A glass code disc, 26 mm across with an 11.6 mm bore and 1 mm thick, must run true on the end of a servo shaft at up to 5000 rpm, always in the same angular place. The part that joins them is needed 20,000 times a year. From a datum z = 0 on the shaft, its 1:10 taper runs from 9 mm across at z = -0.5 to its end at z = 4.5, where there is an M3 thread; in front of it the shaft is 11 mm across, with a flat 4.65 mm from the axis at z = -3 to -0.5. The disc's near face belongs at z = 5 while the part is still loose on the taper, which leaves 1.4 mm between its far face and a reading chip that bears 1.25 to 2.25 mm. Its tracks are to be centred within 0.005 mm, and the part turns inside a fixed 15 mm hole that ends at z = 0.6.

Concentricity decides the process: bore and disc seat are turned from 6061-T6 bar, which also adds little inertia.

The bore matches the 1:10 taper, so it centres without play. Its floor stands 0.5 mm clear of the shaft's end, so a central M3 screw draws the taper tight. At 0.6 N m the screw pulls with about 1000 N. With friction of 0.1 the taper presses with 1000 / (π x 8.75 x 4.1 x 0.15) = 59 N/mm², which puts about 160 N/mm² of hoop stress on the bore of the 13 mm barrel. Twice the torque would pass the yield point of about 275, so the setting matters. At 59 N/mm² hub and shaft give way by about 0.012 mm in radius, so the screw draws the hub 0.012 / 0.05 = 0.24 mm further on. That takes half of the floor's clearance and opens the chip's gap from 1.4 to about 1.64 mm, which it bears.

An 18 mm flange backs the disc at z = 5. The spigot through it is 11.5 mm, which leaves 0.05 mm all round to shift the disc until its tracks run true, before the glue cures.

The barrel's last 2.5 mm are milled away to a dog that lies 0.05 mm off the shaft's flat. It stops the hub turning and fixes the angle to within about 1° either way, so the encoder's zero must be set after the screw is tightened, and again whenever the hub has been off.

CAD program (CadQuery, mm):

```python
"""Encoder hub."""

import cadquery as cq

CLEAR = {2: 2.4, 2.5: 2.9, 3: 3.4, 4: 4.5}
STUB_AT = 89.5
STUB_D = 9
STUB_TAPER = 1 / 10
STUB_END_AT = 94.5
HUB_AT, HUB_D, HUB_L, HUB_FLANGE_D, HUB_SEAT_Z = 90, 13, 7, 18, 5
FLAT_X = 4.65
DOG_L = 2.5
DOG_PLAY = 0.05
DISC = (26, 11.6, 1)  # centred on its hub by its tracks, within 0.005, before the glue is cured


def taper_r(at):
    return (STUB_D - STUB_TAPER * (at - STUB_AT)) / 2


DISC_SEAT_R = DISC[1] / 2 - 0.05
HUB_BACK = [(DISC_SEAT_R - 0.3, HUB_L), (DISC_SEAT_R, HUB_L - 0.3), (DISC_SEAT_R, HUB_SEAT_Z), (HUB_FLANGE_D / 2, HUB_SEAT_Z)]
HUB_FRONT = [(HUB_D / 2 - 0.3, -DOG_L), (HUB_D / 2, 0.3 - DOG_L), (HUB_D / 2, HUB_SEAT_Z - 1.2), (HUB_FLANGE_D / 2, HUB_SEAT_Z - 1.2)]
HUB_FLOOR_Z = STUB_END_AT - HUB_AT + 0.5  # clear of the shaft's end, so that the screw draws the taper tight
HUB_BORE = [*[(taper_r(HUB_AT + z), z) for z in (-DOG_L, HUB_FLOOR_Z)], (CLEAR[3] / 2, HUB_FLOOR_Z)]

hub = (
    cq.Workplane("XZ")
    .polyline([*HUB_FRONT, *HUB_BACK[::-1], (CLEAR[3] / 2, HUB_L), *HUB_BORE[::-1]])
    .close()
    .revolve(360, (0, 0, 0), (0, 1, 0))
)
beside_dog = (
    cq.Workplane("XY")
    .box(HUB_D + FLAT_X + DOG_PLAY, 2 * HUB_D, DOG_L, centered=(False, True, False))
    .translate((-HUB_D, 0, -DOG_L))
)
hub = hub.cut(beside_dog)  # leaves the dog

result = hub
```
